We need the main lid of an open-topped food trough. Take the hinge rod's axis as datum. Hinge knuckles 8 mm in diameter, each 30 long, join the lid at its two ends. Shut, the lid lies level on the top edge of the opposite wall, which is 131 to 133 away from the axis and 4 above it. Along the rod there are 582.5 mm between the neighbouring cover and the next fixed knuckle. Another fixed knuckle stands 2 out past the end of that cover, so the lid's own knuckles have 580.5 to run in. An inductive guard switch, 12 in diameter, looks up from below at mid-length, 147 from the axis. Its face is 1.5 below the lid's plane, and it must see metal over its full face. The lid is opened by hand, stays at either stop without a catch, and is washed daily. Open, it hangs outside the trough and leans on an edge 42 outward from the axis and 128 below it. 25 a year.

A flat sheet does all of this. The underside touches the tops of the knuckles and the far wall at the same height, so no fold or step is needed, and a flat lid has no corner that holds seasoning.

I cut it by laser from 1.5 mm 304 sheet, 579.5 long, which leaves the sheet 3 mm in all along the rod, and the knuckles flush with its ends 1 mm. Across, it runs from 2 mm behind the axis to 156 in front. The switch's far edge is at 153, so its whole face is covered, and the 23 mm that stand out past the wall also give fingers a grip.

The sheet weighs 579.5 × 158 × 1.5 mm³ × 7.9 g/cm³ = 1.1 kg. That is light to lift with one hand, and its weight lies well to one side of the rod at either stop, so it stays there without a catch. The corners have a 1.5 mm radius.

The part in FreeCAD (millimetres):

```python
"""Lid."""

import FreeCAD as App
import Part
from FreeCAD import Vector

THIN = 1.5
KNUCKLE_D = 8
LID_X, LID_W, LID_HEEL = (315.5, 895), 156, 2


def slab(w, h, r, z0, z1, at=(0, 0)):
    box = Part.makeBox(w, h, z1 - z0, Vector(at[0] - w / 2, at[1] - h / 2, z0))
    uprights = [e for e in box.Edges if e.BoundBox.ZLength > (z1 - z0) / 2]
    return box.makeFillet(r, uprights)


lid = slab(LID_X[1] - LID_X[0], LID_W + LID_HEEL, 1.5, KNUCKLE_D / 2, KNUCKLE_D / 2 + THIN, (0, (LID_W - LID_HEEL) / 2))

result = lid
Part.show(result)
```
